The foot of a scissor lift is pinned to two small welded brackets on the chassis. Each has a foot plate and an upright lug for the pin. The lug stands at the foot plate's inner edge, but the bolts are further out, so a pull on the pin tries to bend the plate. Design the wall that stiffens the bracket along its front.

Measured from the foot plate's inner front corner:

- The foot plate is 95 mm wide, 115 mm long from front to rear and 10 mm thick.
- The lug covers the inner 12 mm of the width, is 66 mm high, and ends 8 mm behind the front edge.
- The bolts stand 58 and 65 mm from the inner edge. The nearer bolt's head comes within 10.5 mm of the front edge.
- The pin pulls on the lug with up to 4 kN, up or down.

Needed: 400 a year, for damp surroundings.

A plate standing on edge is the stiffest thing that fits in front of the bolt. It is 8 mm thick, which fills the step in front of the lug exactly and leaves 2.5 mm to the bolt's head. It spans the foot plate's full 95 mm, so one weld runs along the foot and another up the lug. The one along the foot is left out for 12 mm either side of the nearer bolt, as a fillet with 4 mm legs would reach under its head.

The pull acts about 55 mm from the bolts: 4 kN x 55 mm = 220 N m. On the 10 mm foot alone, less a bolt hole of 13.5 mm, that would be some 130 MPa. The wall is 75 mm high and could take it all at 29 MPa, so mild steel S235 is enough.

It is laser-cut flat. The outer top corner is rounded to 14 mm, as it stands exposed on top of the chassis. The bracket is powder-coated after welding.

The model, in OpenSCAD:

```openscad
// Bracket wall, drawn lying flat.
//
// x runs outward from the trolley's middle, y up from the floor, z through the thickness.
// The foot plate's inner edge is at x = 140, its top at y = 344.

$fn = 96;

END_PLAY = 0.5;
SHIM = 2;  // a pack of DIN 988 rings, made up from 0 to 4 at assembly to suit the welded frames
TOP_Z = 334;
BUSH_FLANGE = 1.5;
INNER_END = 136;
OUTER_BOSS_X = INNER_END + BUSH_FLANGE + SHIM + END_PLAY;
BRACKET_T = 8;
BRACKET_FOOT_T = 10;
BRACKET_X = 235;
BRACKET_TOP = 419;
CORNER_R = 14;

low = TOP_Z + BRACKET_FOOT_T;

module outline() {
    hull() {
        polygon([[OUTER_BOSS_X, low], [BRACKET_X, low], [OUTER_BOSS_X, BRACKET_TOP]]);
        translate([BRACKET_X - CORNER_R, BRACKET_TOP - CORNER_R])
            circle(r = CORNER_R);
    }
}

module wall() {
    linear_extrude(height = BRACKET_T, center = true)
        outline();
}

wall();
```
